- Joins the two plates of a clamp arm near its top, and carries the lug on which a hydraulic cylinder pushes.
- x runs outward and z upward from the arm's pivot.
- Arm plates: inner faces 100 mm apart. At this height they reach from x 15 to 104.
- Lug: 20 mm thick, midway between the plates. Its foot runs from x 23 to 96 at z 167.
- Cylinder pin: x 66, z 211, through the lug and both arm plates.
- Force: 42 kN along x at the pin, repeated at every grip.
- Painted, indoors.
- 120 a year.

The bridge has to bring the lug's force to both arm plates, so it is a flat plate welded to them at its two ends, 100 mm long to fill the gap. It is cut by laser from S355, like any plain weldable plate.

Its 80 mm width holds the lug's 73 mm foot and stays 4.5 mm inside the arm plates' edges, which leaves room for the welds.

The thickness comes from the lug's tipping. The force acts 44 mm above the plate, so the foot pushes down at one end and pulls up at the other with about 38 kN. Each half of the width then bends with 38 kN × 100 mm / 8 on 40 × 16 mm, 278 MPa. That leaves out the help of the pin, which also rests in the arm plates, so 16 mm holds the top pressure. The life of the welds under repeated grips is to be tested.

The part in CadQuery (millimetres):

```python
"""Arm bridge. The origin is the middle of its underside: x 59.5, z 151 from the arm's pivot, midway between the arm plates."""

import cadquery as cq

ARM_Y = 50
BRIDGE_T = 16
BRIDGE_W = 80

result = cq.Workplane("XY").rect(BRIDGE_W, 2 * ARM_Y).extrude(BRIDGE_T)
```
